Each rotor pod of a cargo drone has a signal lamp at its outer end. This cover closes that end, carries the lens and lets warm air out.

Datum: the rotor axis at the pod's mid-height, in mm.
- It seats on a wall 36 outward, with M4 threads on the centreline at heights ±56.
- Motor plates, 58 in radius, bound it above and below at heights ±72.
- Controller cases on both sides end 38 outward.
- The lamp board, 84 high and 30 wide, reaches 47 outward with its screws.
- Lens: a curved strip 2 thick, outer radius 62.5, spanning 84° and 92 high, glued in from outside and flush.
- Sun, rain, vibration, and 70 °C in a parked van.
- 400 a year, removable with a hand tool.

Sun and rain point to ASA, and 400 a year carries a mould. The shell is 2.5 mm thick and follows the lens's 62.5 mm radius, so that the lens lies flush.

A pocket takes the lens with 0.3 mm to spare above and below. Behind it a 1.6 mm ledge surrounds an 86 mm high window, which leaves 3 mm of glue seat at top and bottom.

The two M4 screws sit in deep wells with 3 mm floors. These stand directly on the wall, so tightening doesn't bend the shell. The rims stay 0.6 mm clear of the motor plates, and the side edges 0.2 mm clear of the controller cases.

Twelve slots let air out above and below the lens. They are 9 × 4 mm at the level of the side edges, and their draft widens them to as much as 9.8 × 4.8 mm at the shell's outer face. Wells, slots and sides have 1° of draft along the outward direction, in which the mould opens.

The model, in build123d:

```python
"""Lamp cover."""

import math
from functools import cache
from build123d import *

POD_HALF = 72
WALL_OUT = 36
COVER_SCREW_Z = 56
CASE_LENGTH = 76
COVER_R, COVER_WALL = 62.5, 2.5
COVER_GAP = 0.6
COVER_VENT, COVER_VENT_Y, COVER_VENT_Z = (9, 4), (10, 24, 37), 65
LENS_ANGLE, LENS_H, LENS_T = 84, 92, 2
MOTOR_R = 58
CLEAR = {2: 2.4, 2.5: 2.9, 3: 3.4, 4: 4.5, 5: 5.5, 6: 6.6}
Z = Vector(0, 0, 1)
CUT, KEEP = Mode.SUBTRACT, Mode.INTERSECT


def corners(x, y):
    return [(x, y), (-x, y), (-x, -y), (x, -y)]


def rod(at, along, d, length, mode=Mode.ADD):
    add(Solid.make_cylinder(d / 2, length, Plane(at, z_dir=along)), mode=mode)


def prism(sketch, start, end, plane=Plane.XY, mode=Mode.ADD):
    extrude(plane.offset(start) * sketch, amount=end - start, dir=plane.z_dir, mode=mode)


def drafted(sketch, start, end, plane=Plane.XY, draft=1, mode=Mode.ADD):
    """A moulded prism: the sketch holds at the start, and shrinks toward the end."""
    extrude(plane.offset(start) * sketch, amount=abs(end - start), dir=plane.z_dir * math.copysign(1, end - start), taper=draft, mode=mode)


def turned(profile, arc=360, mode=Mode.ADD, middle=0):
    revolve(Plane.XZ.rotated((0, 0, middle - arc / 2 * (arc < 360))) * outline(profile), Axis.Z, arc, mode=mode)


def outline(points, radius=0):
    with BuildSketch() as s:
        area = sum(a[0] * b[1] - a[1] * b[0] for a, b in zip(points, [*points[1:], points[0]]))
        Polygon(*(points if area > 0 else points[::-1]), align=None)
        if radius:
            fillet(s.vertices(), radius)
    return s.sketch


def oblong(width, height, radius=0, at=((0, 0),)):
    with BuildSketch() as s:
        with Locations(*at):
            RectangleRounded(width, height, radius) if radius else Rectangle(width, height)
    return s.sketch


def slot(length, width, at=((0, 0),), angle=0):
    with BuildSketch() as s:
        with Locations(*at):
            SlotOverall(length, width, rotation=angle)
    return s.sketch


def discs(d, at=((0, 0),)):
    with BuildSketch() as s:
        with Locations(*at):
            Circle(d / 2)
    return s.sketch


COVER_SEAT, COVER_EDGE, COVER_SPOTS = WALL_OUT + 3, CASE_LENGTH / 2 + 0.2, [(0, -COVER_SCREW_Z), (0, COVER_SCREW_Z)]
COVER_HALF = POD_HALF - COVER_GAP


def ring_section(inner, outer, height):
    return [(inner, -height / 2), (outer, -height / 2), (outer, height / 2), (inner, height / 2)]


def cover_room():
    """What the mould's core fills: the cover's inside, running out past its rims."""
    half = [(COVER_R - COVER_WALL, COVER_HALF - 4), (COVER_R - 4, COVER_HALF - 2.7), (MOTOR_R - 3, COVER_HALF - 2.3), (MOTOR_R - 3, POD_HALF + 0.5), (0, POD_HALF + 4)]
    with BuildPart() as p:
        turned([*half, *((r, -z) for r, z in half[::-1])])
    return p.part


def cover_posts():
    with BuildPart() as p:
        drafted(discs(11.6, COVER_SPOTS), WALL_OUT, COVER_R, Plane.YZ, -1)
        rod((0, 0, -POD_HALF), Z, 2 * COVER_R - 2, 2 * POD_HALF, KEEP)
    return p.part


def pod_cover():
    """A curved shell on +x with two screw wells."""
    rod((0, 0, -POD_HALF), Z, 2 * COVER_R, 2 * POD_HALF)
    chamfer(edges().filter_by(GeomType.CIRCLE), 3)
    drafted(oblong(4 * COVER_R, 2 * COVER_HALF), COVER_EDGE, COVER_R + 1, Plane.YZ, mode=KEEP)
    add(cover_room(), mode=CUT)
    add(cover_posts())
    drafted(discs(7.6, COVER_SPOTS), COVER_SEAT, COVER_R, Plane.YZ, -1, CUT)
    prism(discs(CLEAR[4], COVER_SPOTS), WALL_OUT, COVER_SEAT, Plane.YZ, CUT)


def lens_ledge():
    with BuildPart() as p:
        turned(ring_section(COVER_R - LENS_T - 1.6, COVER_R - 1, LENS_H + 4), LENS_ANGLE + 4)
    return p.part


@cache
def make_lamp_cover():
    with BuildPart() as p:
        pod_cover()
        add(lens_ledge())
        turned(ring_section(COVER_R - LENS_T, COVER_R + 1, LENS_H + 0.6), LENS_ANGLE + 0.6, CUT)
        turned(ring_section(COVER_R - 8, COVER_R, LENS_H - 6), LENS_ANGLE - 6, CUT)
        drafted(slot(*COVER_VENT, [spot for y in COVER_VENT_Y for spot in corners(y, COVER_VENT_Z)]), COVER_EDGE, COVER_R, Plane.YZ, -1, CUT)
    return p.part


result = make_lamp_cover()
```
